- Turns a carabiner's locking sleeve back to locked after the hand has turned it 80° clockwise, seen from the gate's tip.
- Datum: hinge axis, Z toward the tip; coil round the gate.
- Room: between the gate's 15.8 mm body and the sleeve's 19.4 mm bore, Z 37.5 to 50.
- Gate anchor: groove 2.5 mm wide and 2.2 mm deep, ending round Z 38.5.
- Sleeve anchor: keyway 2 mm wide, out to 9.6 mm radius. Seen from the gate's tip, it stands 90° anticlockwise from the groove when unlocked and 170° when locked. It starts at Z 50 with the sleeve down and at Z 54.5 when it has risen to lock, and must never lose the spring.
- Torque: at least 50 N·mm at the locked end, no more than 150 N·mm unlocked.
- 4,000 a year; wet, lightly oiled.

Unlocking should wind the coil tighter, so from its anchor on the gate it is wound left-handed. I use 1 mm stainless spring wire, 301, coiled to a mean 19.3 mm with 6.9 turns when free. That gives about 21.6 N·mm per radian. With 190° of preload the torque is 71 N·mm at the locked end, and 101 N·mm after the 80° twist.

The model shows the coil wound to the unlocked end, with a mean of 17.4 mm and 7.7 turns. Tightest, as there, the coil is 16.4 mm inside, clear of the gate. Relaxed to the locked end, it grows to about 18.9 mm outside, clear of the 19.4 mm bore. Free, it is about 20.3 mm outside, so it has to be wound down on a mandrel to enter the sleeve. It must be ordered to the free size, not to the model's.

The lower end is bent inward as a short hook for the groove. The upper end turns up along the gate as a straight leg of 10.8 mm. With the sleeve risen, about 6 mm of it is still in the keyway. The leg leans under load, and I expect about 3 mm to remain, which samples should confirm.

The model, in FreeCAD:

```python
"""Twist spring."""

from math import cos, radians, sin
import FreeCAD as App
import Part
from FreeCAD import Vector

COIL_WIRE = 1
COIL_R = 8.7
COIL_PITCH = 1.35
COIL_SWEEP = 2767
LEG_R = 1.2
GATE_LEG = 1.1
GATE_LEG_BEND = 116
SLEEVE_LEG = 10.8


def twist_wire():
    """A left-hand coil, which unlocking winds tighter: one leg hooks into the gate's groove, the other stands in the sleeve's keyway.

    Drawn wound to the unlocked end, not free. The origin is on the gate's axis at Z 38.5 from the hinge, with X through the coil's start.
    The leg leans and sinks under load, and is long enough to stay in the keyway when the sleeve has risen.
    """
    height = COIL_PITCH * COIL_SWEEP / 360
    helix = Part.makeHelix(COIL_PITCH, height / 24, COIL_R, 0, True)
    coil = [
        helix.rotated(Vector(0, 0, 0), Vector(0, 0, 1), -k * COIL_SWEEP / 24)
        .translated(Vector(0, 0, k * height / 24))
        .Edges[0]
        for k in range(24)
    ]
    first, last = coil[0], coil[-1]
    start, end = first.valueAt(first.FirstParameter), last.valueAt(last.LastParameter)
    back = first.tangentAt(first.FirstParameter) * -1
    ahead = last.tangentAt(last.LastParameter)
    angle = radians(GATE_LEG_BEND)
    up = ahead.cross(Vector(0, 0, 1)).cross(ahead).normalize()

    hook_mid = start + (back * sin(angle / 2) + Vector(cos(angle / 2) - 1, 0, 0)) * LEG_R
    hook_end = start + (back * sin(angle) + Vector(cos(angle) - 1, 0, 0)) * LEG_R
    hook_dir = back * cos(angle) - Vector(sin(angle), 0, 0)
    knee_mid = end + (ahead * sin(radians(45)) + up * (1 - cos(radians(45)))) * LEG_R
    knee_end = end + (ahead + up) * LEG_R

    tip = hook_end + hook_dir * GATE_LEG
    wire = Part.Wire([
        Part.LineSegment(tip, hook_end).toShape(),
        Part.Arc(hook_end, hook_mid, start).toShape(),
        *coil,
        Part.Arc(end, knee_mid, knee_end).toShape(),
        Part.LineSegment(knee_end, knee_end + up * SLEEVE_LEG).toShape(),
    ])
    return wire, tip, hook_dir * -1


path, tip, direction = twist_wire()
profile = Part.Wire([Part.makeCircle(COIL_WIRE / 2, tip, direction)])
result = path.makePipeShell([profile], True, False)
Part.show(result)
```
